Each side post of a serving robot must step inward under the arch that joins the two. This piece makes the step, on the left and on the right. Datum: the seam with the post; x outward from the robot's middle, y fore and aft, z up along the post.

- Post below: a channel open to the outside, 62 mm wide at its inner face (x 211), 88 mm at its mouth, 26 mm deep.
- Splice plate inside: 52 mm wide, face at x 215, M5 threads at z 15, y ±19.
- Arch strap inside: 52 mm wide, face at x 200, M5 threads at z 86 and 107, y ±19. A 3.5 mm cover screw passes at z 86, y 0.
- The arch's cover begins at z 125.
- Bending of 20 N·m sideways; a 6 mm cable runs inside.
- Hands and dishes pass the inner face.
- 3,000 a year.

The channel has to shift inward by 15 mm within a short length and keep its section. An extrusion can't do that, and bending would buckle the open flanges. At 3,000 a year a small die pays, so I cast it in A380 and powder coat it.

The step lies between z 41 and 72, above the splice plate and below the arch strap, so both bear on straight stretches. Bends of 40 and 12 mm radius on the outer line lead the section round. Floor and sides are all 4 mm thick. The sides slope outward, which lets the core out, and the end faces have 1° of draft.

Six M5 holes are drilled and countersunk from the inner face, so the heads lie flush where hands pass. The 3.9 mm hole for the cover's screw is countersunk too, 8.2 mm wide at 90°, because a pan head would stand 2.9 mm proud there. It takes a countersunk 3.5 x 19 mm tapping screw. The countersink is 2.15 mm deep, which leaves 1.85 mm of the floor below it. The piece is the same fore and aft, so one casting serves both sides.

The model, in FreeCAD:

```python
"""Upper knee. Heights are 850 more than the brief's z: the seam with the post lies at UPPER_SEAM. The outer face is that of the 3 mm cover that closes the channel's mouth."""

import math
import FreeCAD as App
import Part
from FreeCAD import Vector

WALL = 3  # mouldings
GAP = 0.5  # seam between two covers
CLEAR = {3: 3.4, 4: 4.5, 5: 5.5, 6: 6.6, 8: 9}  # clearance holes, ISO 273 medium
TAPPING_CLEAR = 3.9
SUNK_D = 11.2  # countersink for an ISO 10642 M5 head
TAPPING_SUNK_D = 8.2  # countersink for the head of a 3.5 mm tapping screw
POST_X, POST_JOG, POST_THICK, POST_DEPTH, POST_FACE, POST_WALL = 240, 15, 29, 92, 62, 4
KNEE_X = POST_X - POST_JOG
UPPER_SEAM = 850
ARCH_SEAM = 975
POST_LINE = [(KNEE_X, 361, 12), (POST_X, 392, 40), (POST_X, 891, 40), (KNEE_X, 922, 12)]  # x, height, radius of the outer face
HOLE_SPAN = 38  # between the two screws of a row
SPLICE_ROW = 15
RIB_H = 4
CORE_ROWS = (936, 957)


def tan(degrees):
    return math.tan(math.radians(degrees))


def path(corners, place, close=False):
    """A wire through corners (x, y), rounded where a corner is (x, y, radius); place(x, y) gives the point in space."""
    points, ends = [place(c[0], c[1]) for c in corners], []
    for k, (corner, p) in enumerate(zip(corners, points)):
        if len(corner) < 3 or not corner[2]:
            ends.append((p, None, p))
            continue
        a = (points[k - 1] - p).normalize()
        b = (points[(k + 1) % len(points)] - p).normalize()
        half, r = math.acos(a.dot(b)) / 2, corner[2]
        reach = r / math.tan(half)
        ends.append((p + a * reach, p + (a + b).normalize() * (r / math.sin(half) - r), p + b * reach))
    edges = []
    for k, (first, middle, last) in enumerate(ends):
        if middle is not None:
            edges.append(Part.Arc(first, middle, last).toShape())
        following = ends[(k + 1) % len(ends)][0]
        if (close or k < len(ends) - 1) and (following - last).Length > 1e-6:
            edges.append(Part.LineSegment(last, following).toShape())
    return Part.Wire(edges)


def both_sides(half):
    """Corners of the +y half, followed by their mirror images."""
    return half + [(-c[0], *c[1:]) for c in half[::-1]]


def about(size):
    return -size / 2, size / 2


def post_line(low, high):
    """The outer face of a post between two heights."""
    x = lambda z: POST_X if POST_LINE[1][1] < z < POST_LINE[2][1] else KNEE_X
    return [(x(low), low), *[c for c in POST_LINE if low < c[1] < high], (x(high), high)]


def swept(half, line):
    """A section, given as corners (fore and aft, depth under the outer face), led along a line that starts upright."""
    x, z = line[0]
    section = path(both_sides(half), lambda y, depth: Vector(x - depth, y, z), close=True)
    spine = path(line, lambda px, pz: Vector(px, 0, pz))
    return spine.makePipeShell([section], True, False)


CHANNEL_HALF = POST_DEPTH / 2 - 2
CHANNEL = [(POST_FACE / 2, POST_THICK, 7), (CHANNEL_HALF, WALL)]
CHANNEL_ROOM = [(POST_FACE / 2 - 2.5, POST_THICK - POST_WALL, 3), (CHANNEL_HALF - 4, WALL - 1)]


def sunk_hole(x, y, z, d, sunk_d):
    """A countersunk hole through the inner face of the post at x."""
    start, way = Vector(x - POST_THICK, y, z), Vector(1, 0, 0)
    hole = Part.makeCylinder(d / 2, POST_WALL + RIB_H, start, way)
    return hole.fuse(Part.makeCone(sunk_d / 2, d / 2, (sunk_d - d) / 2, start, way))


def post_holes(x, rows, centres=()):
    """Rows of two screw holes through the inner face of the post at x, and single holes for the cover's screws."""
    holes = [sunk_hole(x, y, z, CLEAR[5], SUNK_D) for z in rows for y in about(HOLE_SPAN)]
    return holes + [sunk_hole(x, 0, z, TAPPING_CLEAR, TAPPING_SUNK_D) for z in centres]


def channel(low, high, draft):
    """The channel between two heights, its ends sloped by the draft."""
    piece = swept(CHANNEL, post_line(low, high)).cut(swept(CHANNEL_ROOM, post_line(low - 1, high + 1)))
    line = post_line(low, high)
    inner, outer = KNEE_X - POST_THICK - 10, POST_X + 10
    bottom = lambda x: low + (line[0][0] - WALL + 0.5 - x) * tan(draft)
    top = lambda x: high - (line[-1][0] - WALL + 0.5 - x) * tan(draft)
    corners = [(inner, bottom(inner)), (outer, bottom(outer)), (outer, top(outer)), (inner, top(inner))]
    profile = Part.Face(path(corners, lambda x, z: Vector(x, -POST_DEPTH, z), close=True))
    return piece.common(profile.extrude(Vector(0, 2 * POST_DEPTH, 0)))


knee = channel(UPPER_SEAM, ARCH_SEAM - GAP, draft=1)
knee = knee.cut(post_holes(POST_X, [UPPER_SEAM + SPLICE_ROW]))
knee = knee.cut(post_holes(KNEE_X, CORE_ROWS, CORE_ROWS[:1]))

result = knee
Part.show(result)
```
